Closing the terminal box on a pump motor is this part's whole task: keep dripping water and fingers out, and come off easily for wiring.

The box's rim is a flat rectangle, 69 × 99 mm with 6 mm corners, and stands upright on the motor's side. Four M4 threads lie in its corners, 56 mm apart along the short side and 87 mm along the long one. A rubber gasket on the rim is 0.82 mm thick once tightened. The lid has to be earthed through its screws. Wiring inside ends 9 mm below the rim. It gets knocked now and then, in a damp room at up to 40 °C. Quantity: 3,000 a year.

Water running down the motor's side would meet a flat plate's edge right at the gasket. So the lid is a shallow pan, whose 5 mm skirt reaches about 4 mm over the rim and sheds the water outside the joint. The skirt also stiffens the edge against knocks.

It is drawn in one stroke from 1.21 mm DC01. The shallow depth and a 2.5 mm inner radius round the edge suit that. Inside it measures 71.7 × 101.7 mm, which gives 1.35 mm of play between the skirt and the box's cast and painted sides.

The rim's edge sets that play. It lies 0.82 mm below the lid's inner face, where the 2.5 mm radius takes up 0.65 mm of the play and leaves 0.7 mm. A play of only 0.7 mm at the skirt would leave 0.05 mm there, and a slightly full casting or its paint would hold the lid up before the gasket is tight.

Four 4.5 mm holes on 56 × 87 mm take the M4 screws. The lid is painted against the damp, except where the screws seat: bare steel there carries the earth from the box through the screws.

CAD program (CadQuery, mm):

```python
"""Box lid. A shallow pressing; its origin is on its inner face."""

import cadquery as cq

CLEAR_M4 = 4.5
BOX_WIDE = 69
BOX_HIGH = 99
BOX_CORNER = 6
LID_SHEET, LID_SKIRT, LID_PLAY, LID_EDGE, LID_SCREWS = 1.21, 5, 1.35, 2.5, (56, 87)  # the edge's radius leaves 0.7 of the play at the box's rim


def lid_form(outset, skirt):
    """What the lid's inside encloses, or a face so far outside it, with a skirt of that depth."""
    out = LID_PLAY + outset
    return (
        cq.Workplane("XY", origin=(0, 0, -skirt))
        .box(BOX_WIDE + 2 * out, BOX_HIGH + 2 * out, skirt + outset, centered=(True, True, False))
        .edges("|Z")
        .fillet(BOX_CORNER + out)
        .faces(">Z")
        .edges()
        .fillet(LID_EDGE + outset)
    )


result = (
    lid_form(LID_SHEET, LID_SKIRT)
    .cut(lid_form(0, LID_SKIRT))
    .faces(">Z")
    .workplane(origin=(0, 0, 0))
    .rarray(*LID_SCREWS, 2, 2)
    .hole(CLEAR_M4)
)
```
